- First reduction gear after the motor of a small servo: 49:11 from the motor, 39:9 to the next gear.
- Heights are from the deck the gear runs over.
- Pin: fixed, steel, 1.76 mm, standing in a 3.8 mm boss that rises to 0.65.
- Motor pinion: brass, 11 teeth, module 0.3, 20°, shift +0.35, height 0.1 to 1.8, axis 9.0 mm away.
- Next wheel: PA6-GF30, 39 teeth, module 0.4, 25°, shift −0.25, height 2.0 to 3.9, axis 9.6 mm away on the same side.
- On the other side a shaft of 3.15 mm radius stands 11.2 mm away. From height 3.8 up it carries a wheel of 8.6 mm radius, which this gear's pinion must clear.
- Another gear turns on the same pin, with its underside at 4.4, and rests on this one.
- Speed 2,700 rpm, greased. Tooth force to the next wheel: 11 N at stall, about 14 N in a gust.
- 30,000 a year.

This gear runs fast under light load, so low friction counts for more than strength. Acetal runs well on steel and brass, and has no glass to wear the motor pinion.

The 49-tooth wheel is 1.2 mm wide and 15.1 mm across, which clears the nearby shaft by 0.5 mm. The 9-tooth pinion above it spans the next wheel's full 1.9 mm face, and its 2.27 mm tip radius clears the wheel on that shaft by 0.33 mm. Its 1.8 mm bore leaves only 0.52 mm under the teeth. Root stress is estimated at 50 MPa at stall and 64 MPa in a gust. Acetal yields at about 65 MPa, so the gust case has almost no reserve and must be tested.

A recess 4.4 mm wide and 0.4 mm deep lets the pin's boss reach into the wheel, and hides the sprue mark. On top, a 2.8 mm hub stands 0.15 mm proud, so the gear above rubs on a small ring and not on the tooth ends.

The model, in CadQuery:

```python
"""First gear. Acetal: wheel below, pinion above

The origin lies in the wheel's underside, 0.3 above the deck. DECK_TOP and the heights built on it count from the servo's base.
"""

from math import acos, cos, hypot, radians, sin, tan, pi
import cadquery as cq

LEAD_IN = 0.3
BORE_LEAD_IN = 0.15
THRUST_GAP = 0.05


class Stage:
    def __init__(self, module, pinion, wheel, angle, shift, thinning, room):
        self.module = module
        self.pinion = pinion
        self.wheel = wheel
        self.angle = angle
        self.shift = shift
        self.thinning = thinning
        self.room = room


MOTOR_STAGE = Stage(0.3, 11, 49, 20, 0.35, 0.1, 0.25)  # 3 N and 28 MPa at stall
FIRST_STAGE = Stage(0.4, 9, 39, 25, 0.25, 0.08, 0.2)  # 11 N and 50 MPa at stall
TIP_TRIM = 0.08  # modules off each pinion's tip


def polar(r, degrees):
    return (r * cos(radians(degrees)), r * sin(radians(degrees)))


DECK_TOP = 22.6
MIDDLE_BORE = 1.8
DECK_GAP, FACE_GAP = 0.3, 0.5
FIRST_WHEEL_W = 1.2
SECOND_WHEEL_W = 1.9
FIRST_FOOT = DECK_TOP + DECK_GAP
SECOND_FOOT = FIRST_FOOT + FIRST_WHEEL_W + FACE_GAP
THIRD_FOOT = SECOND_FOOT + SECOND_WHEEL_W + FACE_GAP
THRUST_HUB_D, THRUST_HUB_H = 2.8, 0.15  # on the first gear, under the third
FIRST_RECESS = (4.4, 0.4)


def tip_radius(stage, pinion):
    return stage.module * (stage.pinion / 2 + 1 + stage.shift - TIP_TRIM if pinion else stage.wheel / 2 + 1 - stage.shift)


def teeth(stage, pinion, toward, z):
    """The outline of a stage's pinion or wheel at height z: a pinion turns a tooth toward its mate, a wheel a gap."""
    m, count, shift = (stage.module, stage.pinion, stage.shift) if pinion else (stage.module, stage.wheel, -stage.shift)
    alpha, pitch, step = radians(stage.angle), m * count / 2, 360 / count
    depth = (1 if pinion else 1 - TIP_TRIM) - shift  # how far the mate's tips reach under the pitch circle, in modules
    base, tip, root = pitch * cos(alpha), tip_radius(stage, pinion), pitch - m * (depth + stage.room)
    foot = hypot(base, max(pitch * sin(alpha) - m * depth / sin(alpha), 0))  # the involute ends here, and a full round joins the flanks
    middle = foot + 0.4 * (tip - foot)
    thickness = m * (pi / 2 + 2 * shift * tan(alpha) - stage.thinning)

    def point(r, middle, side):
        roll = acos(min(base / r, 1))
        half = thickness / (2 * pitch) + tan(alpha) - alpha - tan(roll) + roll
        return polar(r, middle + side * half * 180 / pi)

    start = toward if pinion else toward + step / 2
    outline = cq.Workplane("XY", origin=(0, 0, z)).moveTo(*point(foot, start, -1))
    for k in range(count):
        a = start + step * k
        outline = (
            outline
            .threePointArc(point(middle, a, -1), point(tip, a, -1))
            .threePointArc(polar(tip, a), point(tip, a, 1))
            .threePointArc(point(middle, a, 1), point(foot, a, 1))
            .threePointArc(polar(root, a + step / 2), point(foot, a + step, -1))
        )
    return outline.close()


def gear_bore(d, gate, end):
    """The room of a gear's reamed bore: a countersink takes the sprue away at one face, and the other has a moulded lead-in."""
    way, r = (1 if end > gate else -1), d / 2
    return (
        cq.Workplane("XZ")
        .polyline([(0, gate), (r + LEAD_IN, gate), (r, gate + way * LEAD_IN),
                   (r, end - way * BORE_LEAD_IN), (r + BORE_LEAD_IN, end), (0, end)])
        .close()
        .revolve(360, (0, 0), (0, 1))
    )


top = THIRD_FOOT - THRUST_GAP - FIRST_FOOT
recess_d, recess = FIRST_RECESS

wheel = teeth(MOTOR_STAGE, False, -90, 0).extrude(FIRST_WHEEL_W)
pinion = teeth(FIRST_STAGE, True, -90, FIRST_WHEEL_W).extrude(top - THRUST_HUB_H - FIRST_WHEEL_W)
hub = cq.Workplane("XY").circle(THRUST_HUB_D / 2).extrude(top)

result = (
    wheel
    .union(pinion)
    .union(hub)
    .cut(cq.Workplane("XY").circle(recess_d / 2).extrude(recess))
    .cut(gear_bore(MIDDLE_BORE, recess, top))
)
```
